- Draws a plug-in drone arm into its socket and holds it there. Turned by hand in the field.
- Datum: the outer face of the panel round the socket; distances run outward along the socket's axis.
- Socket: male thread M42 x 1.5 from 12.5 to 19 mm. Just inboard of it an O-ring stands up to ø43.8.
- A fixed cover, ø48, ends at 9.7 mm.
- The arm's flange, ø39, lies from 19 to 22 mm. A separate ring, ø54, pushes on its outer face; it is fixed to this piece at 22 mm by four M2.5 screws on a 48 mm circle.
- If the arm's 35 N m tried to lever the flange off, the pull would reach 1.8 kN.
- It must not shake loose. Rain and dust.
- 480 a year.

Hand-turning, a fine thread and a seal make this a round piece, so I turn it from 6061 tube, knurl it and anodise it.

The M42 x 1.5 thread runs from 13 to 22 mm. About 5 mm engages, and 1.8 kN over roughly 330 mm² of thread is under 6 MPa, so aluminium is ample.

Ahead of the thread is a plain skirt with a 43.4 mm bore. It rides onto the O-ring and squeezes it by 0.2 mm; that friction keeps the collar from shaking loose without a lock to operate. The skirt's mouth opens to 44.2 mm, so it doesn't cut the ring.

The outside is 54 mm, to match the retaining ring and give a grip. The wall outside the thread is 6 mm, enough for the four M2.5 holes, 6.5 mm deep. The inboard end stops at 10.1 mm, 0.4 mm clear of the fixed cover.

CAD program (OpenSCAD, mm):

```openscad
// Collar.

$fn = 192;

COLLAR_SCREW_R = 24;
FLANGE_U = 22;
COLLAR_U = 10.1;
COLLAR_OUT = [[26, COLLAR_U], [27, COLLAR_U + 1], [27, FLANGE_U]];
COLLAR_IN = [[22.1, COLLAR_U], [21.68, COLLAR_U + 0.8], [21.68, 13], [21, 13], [21, FLANGE_U]];  // a plain skirt runs ahead of the thread, onto the O-ring
COLLAR_TAP = 6.5;
TAP_D = 2.5;
PITCH = 0.45;

function reversed(points) = [for (i = [len(points) - 1 : -1 : 0]) points[i]];

// A blind tapped hole down from z = 0, with its core hole and drill point.
module tapped(d, pitch, depth) {
    core = (d - pitch) / 2;
    deep = depth + 2 * pitch;
    rotate_extrude()
        polygon([
            [0, -deep - core / tan(59)],
            [core, -deep],
            [core, -depth],
            [d / 2, -depth],
            [d / 2, 1],
            [0, 1]
        ]);
}

// Finely knurled; thread, O-ring and both faces of the retaining ring run in silicone grease, so that it turns with under 1 N m.
module collar() {
    difference() {
        rotate_extrude()
            polygon(concat(COLLAR_OUT, reversed(COLLAR_IN)));
        for (k = [0 : 3])
            rotate([0, 0, 25 + 90 * k])
                translate([COLLAR_SCREW_R, 0, FLANGE_U])
                    tapped(TAP_D, PITCH, COLLAR_TAP);
    }
}

collar();
```
